- Keeps dirt out of a gas fitting, and protects its sealing bead, from packing until installation.
- Datum: the shoulder behind the fitting, on its axis.
- Fitting: 9/16-18 male thread, 14.29 outside, from 2.5 to 10.9. Then a nose 12.2 across, with a raised sealing bead 7.85 across that ends at 15.7. Nothing may touch the bead.
- Pushed on and pulled off by gloved hand, without tools or turning. It must stay on in a bag during transport.
- Room: the shoulder is 25.4 square, and a panel lies 12.7 below the axis.
- Clean-room packing; no loose fibres or powder.
- 6,000 a year, two on each unit.

A soft cap that stretches over the thread needs no thread of its own. At 6,000 a year a simple mould pays, so it is injection moulded in TPE, with an even wall of 1.6.

The mouth is 14.0 inside, 0.29 under the thread's diameter. Over the first 9 it narrows by 1 degree a side to about 13.7, so the grip tightens as it goes on. The same taper serves as draft, and the soft wall strips off the core.

Beyond the grip it narrows smoothly to a domed end, 27 long overall. Pushed on to 1.7 from the shoulder, it has the bead 14 inside the mouth, with over 9 of space between it and the dome. The extra length gives gloved fingers something to pull.

At 17.2 across it clears the panel by 4.1.

The part in build123d (millimetres):

```python
"""Port cap. The mouth is on z = 0, which lies 1.7 out from the shoulder when the cap is on; +z runs along the axis to the domed end."""

from math import radians, tan
from build123d import *

CAP_D = 17.2
CAP_TIP_D = 15.6
CAP_L = 27
CAP_WALL = 1.6
CAP_GRIP = 9


def cap_form(inset):
    """The cap's outside, or with the wall as inset its inside; it narrows onto the thread."""
    mouth, tip = CAP_D / 2 - inset, CAP_TIP_D / 2 - inset
    with BuildPart() as p:
        with BuildSketch(Plane.XZ):
            with BuildLine():
                grip = Line((mouth, 0), (mouth - CAP_GRIP * tan(radians(1)), CAP_GRIP))
                dome = CenterArc((0, CAP_L - CAP_TIP_D / 2), tip, 1, 89)
                Spline(grip @ 1, dome @ 0, tangents=(grip % 1, dome % 0))
                Polyline(dome @ 1, (0, 0), grip @ 0)
            make_face()
        revolve(axis=Axis.Z)
    return p.part


with BuildPart() as p:
    add(cap_form(0))
    add(cap_form(CAP_WALL), mode=Mode.SUBTRACT)

result = p.part
```
